This part carries a robot's tilting wrist body at the end of the forearm. Datum: wrist centre, x forward, y the tilt axis.

- Forearm: 128 mm round face at x −85; M5 threads at 56.5 mm radius, 18° either side of ±z; 5 mm dowels on a 116 mm circle, 25° from ±y toward ±z. In its middle a 22 mm gear hub turns, which stands out of the face to x −76.
- Tilt body: 50 mm wide, swings ±115°. Its bearings (37 mm outside) fill |y| 29 to 36; 68 mm ring gears turn at |y| 44 to 51.
- Pinion shafts along x at (y, z) = (37.7, −10) and (−37.7, 10): 26 mm bearings at x −80 to −64, with 1 mm shims at both ends; 16 mm needle cups at −48 to −38.
- Tool flange: 50 mm across, 65 mm out. Soft buffers must stop it before the tool hits anything.

Peak tilt torque 50 N m; payload 10 kg. Weight here costs the whole arm. Grease inside, spatter outside. 60 a year.

Two ears joined by a round root hold the tilt body from both sides, so neither bearing overhangs. Milled from solid, most of the block would end as chips, so it is sand cast in A356, heat treated, then machined. One core forms the 53 mm slot, which leaves 1.5 mm beside the body.

The seats are bored from outside: 70 mm for the ring gear, then 37 mm for the bearing, with a shoulder at 29 mm. The pinion bores enter from the joint face, under pockets for retaining plates.

The throat lies at x −60. Buffers in two holes at z ±37 meet the flange, and beyond z ±48 the throat falls back by 30°, so that the tool stays clear. The joint screws go in from the throat with sunk heads, which keeps the outside smooth at the forearm's 128 mm. Each ear has six M4 threads for a cover.

The part in FreeCAD (millimetres):

```python
"""Wrist fork."""

from math import acos, atan2, cos, degrees, dist, pi, radians, sin, tan

import FreeCAD as App
import Part
from FreeCAD import Vector


def polar(r, angle, about=(0, 0)):
    return (about[0] + r * cos(radians(angle)), about[1] + r * sin(radians(angle)))


def ring(d, count, start=0, about=(0, 0)):
    return [polar(d / 2, start + 360 * k / count, about) for k in range(count)]


def grid(us, vs):
    return [(u, v) for u in us for v in vs]


def both(size):
    return (-size, size)


WRIST_SPUR = (1, 22, 56)  # module, pinion, wheel
PITCH = {3: 0.5, 4: 0.7}
SEAT_FIT = 0.012  # the interference of a bearing ring: m5 on the shaft, N7 in the housing
STOCK = 3


def centres(stage):
    module, pinion, wheel = stage
    return module * (pinion + wheel) / 2


def spot(side, level, point=(0, 0)):
    u, v = point
    return Vector(level, u, v) if side[-1] == "X" else Vector(u, level, v)


def sign(side):
    return -1 if side[0] == "-" else 1


def on(side, level, point=(0, 0)):
    """The place whose z points to that side."""
    x, z = spot(side, 0, (1, 0)), spot(side, sign(side))
    return App.Placement(spot(side, level, point), App.Rotation(x, z.cross(x), z, "ZXY"))


def corners(*points):
    """The outline of a polygon (u, v, corner radius)."""
    circles = []
    for a, b, c in zip(points[-1:] + points[:-1], points, points[1:] + points[:1]):
        before, after = atan2(b[1] - a[1], b[0] - a[0]), atan2(c[1] - b[1], c[0] - b[0])
        bend = (after - before + pi) % (2 * pi) - pi
        r = b[2] if bend > 0 else -b[2]
        circles.append((*polar(r / cos(bend / 2), degrees(before + bend / 2) + 90, b), r))
    return circles


def symmetric(*points):
    """The outline of a polygon, from the corners of its upper half."""
    return corners(*points, *[(u, -v, r) for u, v, r in reversed(points)])


def inset(circles, by):
    return [(u, v, r - by) for u, v, r in circles]


def outline(circles, side, level=0):
    if len(circles) == 1:
        u, v, r = circles[0]
        return Part.Wire([Part.makeCircle(r, spot(side, level, (u, v)), spot(side, 1))])
    pairs = list(zip(circles, circles[1:] + circles[:1]))
    normals = [degrees(atan2(b[1] - a[1], b[0] - a[0]) - acos((a[2] - b[2]) / dist(a[:2], b[:2]))) for a, b in pairs]
    edges = []
    for k, (a, b) in enumerate(pairs):
        sweep = (normals[k] - normals[k - 1]) % (360 if a[2] > 0 else -360)
        arc = [spot(side, level, polar(a[2], normals[k - 1] + sweep * f, a)) for f in (0, 0.5, 1)]
        if a[2]:
            edges.append(Part.Arc(*arc).toShape())
        edges.append(Part.LineSegment(arc[2], spot(side, level, polar(b[2], normals[k], b))).toShape())
    return Part.Wire(edges)


def prism(side, circles, start, end):
    return Part.Face(outline(circles, side, start)).extrude(spot(side, end - start))


def pad(side, circles, start, end, draft, edge):
    """A cast body that narrows from start to end, where its edge is rounded."""
    taper = abs(end - start) * tan(radians(draft))
    body = Part.makeLoft([outline(circles, side, start), outline(inset(circles, taper), side, end)], True, True)
    rim = [e for e in body.Edges if abs(e.CenterOfMass.dot(spot(side, 1)) - end) < 0.01]
    return body.makeFillet(edge, rim)


def spun(side, level, places, points):
    """Bodies of revolution from (r, z), one at each place."""
    wire = Part.makePolygon([Vector(r, 0, z) for r, z in points + points[:1]])
    tool = Part.Face(wire).revolve(Vector(0, 0, 0), Vector(0, 0, 1), 360)
    return [tool.transformed(on(side, level, p).toMatrix()) for p in places]


def pocketed(side, level, circles, depth):
    return [prism(side, circles, level, level - sign(side) * depth)]


def lead_in(d):
    return 1 if d > 60 else 0.5


def bored(side, level, point, steps, fits=()):
    """A stepped bore: (diameter, level of its floor), widest first. Diameters that fit have a lead-in."""
    points, top = [(0, 0)], 0
    for d, floor in steps:
        r, bottom = d / 2, -abs(level - floor)
        points += [(r + lead_in(d), top), (r, top - lead_in(d))] if d in fits else [(r, top)]
        points.append((r, bottom))
        top = bottom
    return spun(side, level, [point], points + [(0, top)])


def sunk(side, level, points, d, depth):
    return spun(side, level, points, [(0, -depth), (d / 2, -depth), (d / 2, 0), (0, 0)])


def drill_point(d):
    return d / 2 / tan(radians(70))


def drilled(side, level, points, d, depth):
    return spun(side, level, points, [(0, -depth - drill_point(d)), (d / 2, -depth), (d / 2, 0), (0, 0)])


def piloted(side, level, points, d, depth, pilot, deep):
    """A hole with the deeper one of the drill that goes before its tap or reamer."""
    return spun(side, level, points, [(0, -deep - drill_point(pilot)), (pilot / 2, -deep), (pilot / 2, -depth),
                                      (d / 2, -depth), (d / 2, 0), (0, 0)])


def reamed(side, level, points, d, depth):
    return piloted(side, level, points, d, depth, d - 0.2, depth + 1)


def tapped(side, level, points, d, depth):
    pitch = PITCH[d]
    return piloted(side, level, points, d, depth, round(d - pitch + 0.01, 1), depth + 3 * pitch)


def zero_notch(side, level, angle, radii, about=(0, 0), width=8, depth=3):
    """The notches of two links line up at the zero of their axis, where a gauge key enters both"""
    return pocketed(side, level, [(*polar(r, angle, about), width / 2) for r in radii], depth)


FORK_JOINT, FORK_THROAT, FORK_GAP, EAR_FACE, EAR_R, WRIST_R = -85, -60, 26.5, 55, 44, 64
FORK_SCREWS = [polar(56.5, a) for a in (72, 108, 252, 288)]
FORK_DOWELS = ring(116, 2, 25)
HYPOID_OFFSET = 10
SIDE_Y = (centres(WRIST_SPUR) ** 2 - HYPOID_OFFSET ** 2) ** 0.5
SIDE_SHAFTS = [(SIDE_Y, -HYPOID_OFFSET), (-SIDE_Y, HYPOID_OFFSET)]
EAR_BEARING, EAR_SHOULDER, EAR_SCREWS = (25, 37, 7), 29, ring(79, 6, 30)
EAR_SEAT = EAR_BEARING[1] - SEAT_FIT
DAMPERS_5 = grid((0,), both(37))
THROAT_FLAT, THROAT_BEVEL = 48, 30  # beyond the dampers the throat falls back, so that they stop the tilt before the tool meets it
THRUST_BEARING, WRIST_SHIM, THRUST_REAR, PINION_NEEDLE = (10, 26, 8), 1, -81, (-48, -38)
THRUST_FRONT, THRUST_SEAT = THRUST_REAR + WRIST_SHIM + 2 * THRUST_BEARING[2], THRUST_BEARING[1] - SEAT_FIT
RETAINER = [(0, v, 13.5) for v in both(9)]
RETAINER_SCREWS = grid((0,), both(17.5))


def side_shaft_cuts(y, z):
    steps = [(THRUST_SEAT, THRUST_FRONT + WRIST_SHIM), (18.5, PINION_NEEDLE[0]), (15.97, PINION_NEEDLE[1])]  # R7, for a drawn cup in light alloy
    # retainer
    tools = pocketed("-X", FORK_JOINT, [(y + u, z + v, r + 0.5) for u, v, r in RETAINER], THRUST_REAR - FORK_JOINT)
    # side shaft
    tools += bored("-X", THRUST_REAR, (y, z), steps, [THRUST_SEAT, steps[2][0]])
    # pinion room
    tools += drilled("-X", PINION_NEEDLE[1], [(y, z)], 14, 16)
    # retainer screws
    tools += tapped("-X", THRUST_REAR, [(y + u, z + v) for u, v in RETAINER_SCREWS], 3, 9)
    return tools


EAR_ROOT = 20  # the ears start inside the gap of the fork
EAR_DRAFT = tan(radians(1))


def ear_web(s):
    """The flanks that run from the round of an ear back into the wrist."""
    lean = (EAR_R + 1 - 30) / 48
    across = (1 - lean ** 2) ** 0.5
    sections = []
    for y in (EAR_ROOT, 50):
        front, back = EAR_R + 1 - y * EAR_DRAFT, 30 - y * EAR_DRAFT
        x1, z1 = -front * lean, front * across
        x2, z2 = -48 - back * lean, back * across
        points = [Vector(x, s * y, z) for x, z in ((x1, z1), (x2, z2), (x2, -z2), (x1, -z1))]
        sections.append(Part.makePolygon(points + points[:1]))
    web = Part.makeLoft(sections, True, True)
    rim = [e for e in web.Edges if abs(e.CenterOfMass.y - s * 50) < 0.01 and abs(e.CenterOfMass.z) > 1]
    return web.makeFillet(8, rim)


def ear_boss(s):
    top = EAR_FACE + STOCK
    r = EAR_R + 1.2
    boss = Part.makeCone(r - EAR_ROOT * EAR_DRAFT, r - top * EAR_DRAFT, top - EAR_ROOT)
    return boss.transformed(on("+Y" if s > 0 else "-Y", s * EAR_ROOT).toMatrix())


def wrist_fork_body():
    profile = corners((-12, 0, 0), (-12, 50, 0), (-66, WRIST_R, 60), (FORK_JOINT, WRIST_R, 0), (FORK_JOINT, 0, 0))
    body = Part.Face(outline(profile, "Y")).revolve(Vector(0, 0, 0), Vector(1, 0, 0), 360)
    return body.multiFuse([ear_web(-1), ear_boss(-1), ear_web(1), ear_boss(1)])


def wrist_fork_cores():
    half = 85
    slot = symmetric((75, half, 6), (FORK_THROAT - (half - THROAT_FLAT) * tan(radians(THROAT_BEVEL)), half, 6), (FORK_THROAT, THROAT_FLAT, 6))
    return pad("Y", slot, 0, FORK_GAP, 1, 2).fuse(pad("Y", slot, 0, -FORK_GAP, 1, 2))


wrist_cuts = []
for y, z in SIDE_SHAFTS:
    wrist_cuts += side_shaft_cuts(y, z)
# room for the hub
wrist_cuts += sunk("-X", FORK_JOINT, [(0, 0)], 28, 13)
# screws
wrist_cuts += drilled("-X", FORK_JOINT, FORK_SCREWS, 5.5, 27)
# dowels
wrist_cuts += reamed("-X", FORK_JOINT, FORK_DOWELS, 5, 9)

ear_faces, ear_cuts = [], []
for side in ("+Y", "-Y"):
    s = sign(side)
    # ear
    ear_faces.append(prism(side, [(0, 0, EAR_R + 2)], s * EAR_FACE, s * (EAR_FACE + 5)))
    # trunnion bearing
    ear_cuts += bored(side, s * EAR_FACE, (0, 0), [(70, s * 37), (EAR_SEAT, s * EAR_SHOULDER), (32, s * 25)], [70, EAR_SEAT])
    # cover screws
    ear_cuts += tapped(side, s * EAR_FACE, EAR_SCREWS, 4, 8.5)

# screw seats
wrist_cuts += sunk("+X", FORK_THROAT + 1, FORK_SCREWS, 9.5, 9)
# dampers
wrist_cuts += drilled("-X", FORK_JOINT, DAMPERS_5, 6, 27)
ear_cuts += zero_notch("+X", EAR_R + 2.5, 0, (FORK_GAP - 0.5, 34), width=4, depth=3.5)

piece = wrist_fork_body().cut(wrist_fork_cores())
for tools in (ear_faces, ear_cuts, wrist_cuts):
    piece = piece.cut(tools)

result = piece
Part.show(result)
```
